- Corner post at the robot's end of a part feeder; it joins the base to the low end frame.
- Datum: the post's foot, on its centre line. "Upstream" is toward the loading end.
- Base: an upright steel tab, 80 wide, on the outer side, with one M16 bolt 23 above the foot, tightened to 35 kN. A steel sleeve, 22 outside and 39.5 long, goes round the bolt inside the post. On the inner face a steel washer, 40 across and 6 thick, lies under the nut and bears on the profile round the hole.
- Upstream face: a 40 x 40 tie centred at 215 and an 80-high rim centred at 814.
- Inner face: 80-high beams centred at 310 (20 upstream of the centre line), and at 278 and 814 (20 downstream).
- All of them end in fasteners that pull a nut into an 8 mm slot.
- The top must not stand above the rims; the robot works there. Only a plastic end cap, 4 thick, goes on above them; its two barbed pegs press into the profile's 6.8 bores.
- Load: about 200 N down. Indoors.
- 80 a year.

Five members meet this post at four heights, all by nuts in 8 mm slots. An 80 x 40 slotted profile in 6063 has those slots along its whole length, two on the wide inner face at ±20 and one on the upstream face. No joint needs a hole of its own, and the fitter can still shift each beam. The post is sawn to 854 mm, level with the top of the 80-high rims at 814 + 40, and anodised.

The only machining is one 22.5 mm hole, 23 mm above the foot, through the 40 mm thickness. It passes the 22 mm sleeve with 0.5 to spare. The sleeve is 39.5 long in a 40 mm post, so the bolt grips the profile first, and the steel then takes most of the 35 kN that would otherwise crush the hollow section. The 200 N from above is small beside that.

CAD program (CadQuery, mm):

```python
"""Short post."""

import cadquery as cq

GRID = 40
HALF = GRID / 2
SLOT_W, LIP, SLOT_DEPTH = 8.2, 4.5, 12.5
CORNER_R = 4
CORE_D, SKIN = 6.8, 1.8
SLOT_FLANK = [(SLOT_W / 2, HALF + 1), (SLOT_W / 2, HALF - LIP), (10, HALF - LIP), (10, 11.4), (6.2, HALF - SLOT_DEPTH)]
RIM_Z = 954
POST_FOOT_Z = 100
POST_BOLT_Z = 123
POST_HOLE_D = 22.5

modules = 2
length = RIM_Z - POST_FOOT_Z
d = POST_HOLE_D

# The 80 x 40 profile with 8 mm slots.
reach = (modules - 1) * HALF
cores = [-reach, reach]
void = HALF - SKIN - 11.8

bar = (
    cq.Workplane("XY")
    .rect(modules * GRID, GRID)
    .extrude(length)
    .edges("|Z")
    .fillet(CORNER_R)
    .faces(">Z")
    .workplane(origin=(0, 0, 0))
    .pushPoints([(x, 0) for x in cores])
    .hole(CORE_D)
)

slot = (
    cq.Workplane("XY")
    .polyline([(-u, v) for u, v in SLOT_FLANK] + SLOT_FLANK[::-1])
    .close()
    .extrude(length)
)
for x, angle in [(x, a) for x in cores for a in (0, 180)] + [(reach, -90), (-reach, 90)]:
    bar = bar.cut(slot.rotate((0, 0, 0), (0, 0, 1), angle).translate((x, 0, 0)))

corner_voids = (
    cq.Workplane("XY")
    .rarray(modules * GRID - 2 * SKIN - void, GRID - 2 * SKIN - void, 2, 2)
    .rect(void, void)
    .extrude(length)
    .edges("|Z")
    .fillet(2)
)

flank = [(8.2, SKIN - HALF), (8.2, -10.6), (14, -5), (14, 5), (8.2, 10.6), (8.2, HALF - SKIN)]
middle_void = (
    cq.Workplane("XY")
    .polyline(flank + [(-u, -v) for u, v in flank])
    .close()
    .extrude(length)
)

bolt_hole = (
    cq.Workplane("XZ", origin=(0, 0, POST_BOLT_Z - POST_FOOT_Z))
    .circle(d / 2)
    .extrude(GRID, both=True)
)

result = bar.cut(corner_voids).cut(middle_void).cut(bolt_hole)
```
